The toothed track that drives a pool cleaner's brushes touches its drive pulley over too few teeth. An idler on each side is to press on the track's back and wrap it further round, to 110° or more.

- The drive pulley's pitch radius is 23.9. The idler's axis lies 65.2 beside the pulley's and 11.3 below it.
- The track comes from a roller of pitch radius 28.6, whose axis is 134.8 further out and 49.8 lower than the idler's.
- The track is 29 wide. Its back has cleats, whose tips lie 4 outside the pitch line.
- The idler turns on a fixed plastic journal, 24.0 across at the inboard end and 23.5 at the outboard end. Stops face it 0.5 beyond each edge of the track.
- About 40 rpm; 110 N in hard running, 260 N in a jam.
- Chlorinated water with grit; no grease. 80,000 a year.

With a diameter of 45, the track leaves the idler steeply enough to lie on the drive pulley over 119°, which is five of its 15 teeth. About 16 stays free between the idler and the track on the pulley.

The tread is plain and as wide as the track, 29, so the cleats run on it without having to mesh. The stops on either side then leave 0.5 each.

Acetal needs no grease on a plastic journal in water. The bore is narrowest at mid width, right under the load, so it bears there first and not along all 29. Even if a band only 5 wide bears in a jam, it carries 260 / (24 × 5) = 2.2 MPa, which is still little for acetal.

The section is an H: a rim and a hub of about 2.5, joined by a 2.5 web at mid width. It is injection moulded in a mould that parts at that web, and everything drafts away from it. The bore is 24.0 there and opens to about 24.3 at the ends, so it runs free all along the tapered journal, and each end has a lead-in.

The part in CadQuery (millimetres):

```python
"""Guide wheel. Its axis is z, which counts outboard from the pool cleaner's middle, so the wheel begins at 199.5."""

import math
import cadquery as cq

DRAFT = 0.6
TRACK_FROM, TRACK_W = 199.5, 29
GUIDE_D = 45
JOURNAL_D = 24
TRACK_TO = TRACK_FROM + TRACK_W


def slope(degrees=DRAFT):
    return math.tan(math.radians(degrees))


def turned(profile):
    """A round body from its (radius, height) corners."""
    return cq.Workplane("XZ").polyline(profile).close().revolve(360, (0, 0, 0), (0, 1, 0))


def running_bore(d, start, middle, end, lead=0.4):
    """A moulded bearing bore: d across where its two core pins meet, with a lead-in at each end."""
    first, last = (d / 2 + abs(z - middle) * slope(0.55) for z in (start, end))
    return turned([(0, start), (first + lead, start), (first, start + lead), (d / 2, middle), (last, end - lead), (last + lead, end), (0, end)])


def make_guide_wheel():
    r, hub, mid, lean = GUIDE_D / 2, JOURNAL_D / 2 + 2.4, TRACK_FROM + TRACK_W / 2, TRACK_W / 2 * slope()
    wheel = turned([(0, TRACK_FROM), (hub, TRACK_FROM), (hub + 0.2, mid - 1.25), (r - 2.7, mid - 1.25), (r - 2.5, TRACK_FROM), (r - lean, TRACK_FROM), (r, mid),
                    (r - lean, TRACK_TO), (r - 2.5, TRACK_TO), (r - 2.7, mid + 1.25), (hub + 0.2, mid + 1.25), (hub, TRACK_TO), (0, TRACK_TO)])
    return wheel.cut(running_bore(JOURNAL_D, TRACK_FROM, mid, TRACK_TO, 0.7))


result = make_guide_wheel()
```
